Our robot's 2.2 kg battery is pushed up from below, blind, onto a floating socket. We need one piece that holds the pack's top and leads it to that socket. 1,500 a year, dry indoor use.

Datum: x forward from the pack's centre, y across, z up from the base plate's top.
- Pack: 82 mm in x, 210 mm in y, top at z 82. It has 1 mm of play all round in its bay.
- Foam between this piece and the pack's top: 3 mm thick, 20 mm wide, 180 mm long, stuck to this piece's underside, to be squeezed to 2 mm.
- Socket: at x 24, 12 mm wide, y ±46, hanging from a deck whose underside is at z 93. It floats by 1 mm.
- Base plate: 5.5 mm holes at x -11, y ±118.
- An upright stands at x 45; the wheel motors begin at x -47.

With the robot upside down on the bench the pack's 22 N rests on this piece.

The loads are small, so the job is mostly about position. A bent strap in 2 mm 5052 aluminium does it without tooling and takes tight bends well.

It is a 22 mm wide hoop over the pack, with its underside at z 84, which squeezes the foam by the wanted 1 mm. The legs stand 1 mm off the pack's ends and turn outward into feet with clinched M5 nuts, so the screws come from under the base. The top lies 7 mm below the deck.

Guidance along x comes from three lips bent down from side tabs: one 36 mm wide at the back and two 22 mm wide at the front. The front pair sits at y ±68, clear of the socket. All have their inner faces at x ±42, which matches the bay's 1 mm play and the socket's float. They reach 11 mm below the pack's top. The strap is tumbled so that no edge cuts the pack or a hand.

The part in CadQuery (millimetres):

```python
"""Battery strap, drawn in its place in the robot: x 77, z 17 here is x 0, z 0 in the brief; y is the same."""

import cadquery as cq

SKIRT = 14
SHEET, PLATE = 2, 3  # folded sheet, and the base; the inner bend radius is one thickness
BASE_LOW = SKIRT
BASE_TOP = BASE_LOW + PLATE
CLINCH = {3: (4.2, 6.3, 1.5), 4: (5.4, 7.9, 2), 5: (6.4, 8.7, 2), 6: (8.7, 11, 4)}  # self-clinching nuts: hole, body, height
BATTERY_X, BATTERY_L, BATTERY_W, BATTERY_H, STRAP_X, STRAP_W, STRAP_FOOT_Y = 77, 210, 82, 85, 66, 22, 118
PAD_FITTED = 2
BATTERY_TOP = BASE_LOW + BATTERY_H
BAY_PLAY = 1
GUIDE_LOW, REAR_GUIDE, FRONT_GUIDE = 88, (0, 18), (68, 11)  # the strap's lips lead the pack to its socket; middle in y, and half width


def make_guide(s, y, half, high):
    """A lip bent down from the strap, toward +x or -x by the sign s."""
    t = SHEET / 2
    lip = BATTERY_X + s * (BATTERY_W / 2 + BAY_PLAY + t)
    return (
        cq.Workplane("XZ", origin=(0, y, 0))
        .polyline([
            (STRAP_X, high + t),
            (lip + s * t, high + t),
            (lip + s * t, GUIDE_LOW),
            (lip - s * t, GUIDE_LOW),
            (lip - s * t, high - t),
            (STRAP_X, high - t),
        ])
        .close()
        .extrude(half, both=True)
        .edges("|Y exc (>Z or <Z or >X or <X)")
        .fillet(SHEET)
        .edges("|Y and >Z and " + (">X" if s > 0 else "<X"))
        .fillet(2 * SHEET)
    )


def make_battery_strap():
    leg, low, high = BATTERY_L / 2 + SHEET, BASE_TOP + SHEET / 2, BATTERY_TOP + PAD_FITTED + SHEET / 2
    t, end = SHEET / 2, STRAP_FOOT_Y + 9
    side = [
        (leg + t, high + t),
        (leg + t, low + t),
        (end, low + t),
        (end, low - t),
        (leg - t, low - t),
        (leg - t, high - t),
    ]
    strap = (
        cq.Workplane("YZ", origin=(STRAP_X, 0, 0))
        .polyline(side + [(-y, z) for y, z in reversed(side)])
        .close()
        .extrude(STRAP_W / 2, both=True)
        # inner bends, then outer bends
        .edges("|X exc (>Z or <Z or >Y or <Y)")
        .fillet(SHEET)
        .edges("|X and (>Z or <Z) exc (>Y or <Y)")
        .fillet(2 * SHEET)
    )

    front_y, front_half = FRONT_GUIDE
    strap = (
        strap.union(make_guide(-1, *REAR_GUIDE, high))
        .union(make_guide(1, front_y, front_half, high))
        .union(make_guide(1, -front_y, front_half, high))
    )

    holes = (
        cq.Workplane("XY", origin=(0, 0, BASE_TOP))
        .pushPoints([(STRAP_X, STRAP_FOOT_Y), (STRAP_X, -STRAP_FOOT_Y)])
        .circle(CLINCH[5][0] / 2)
        .extrude(SHEET)
    )
    return strap.cut(holes)


result = make_battery_strap()
```
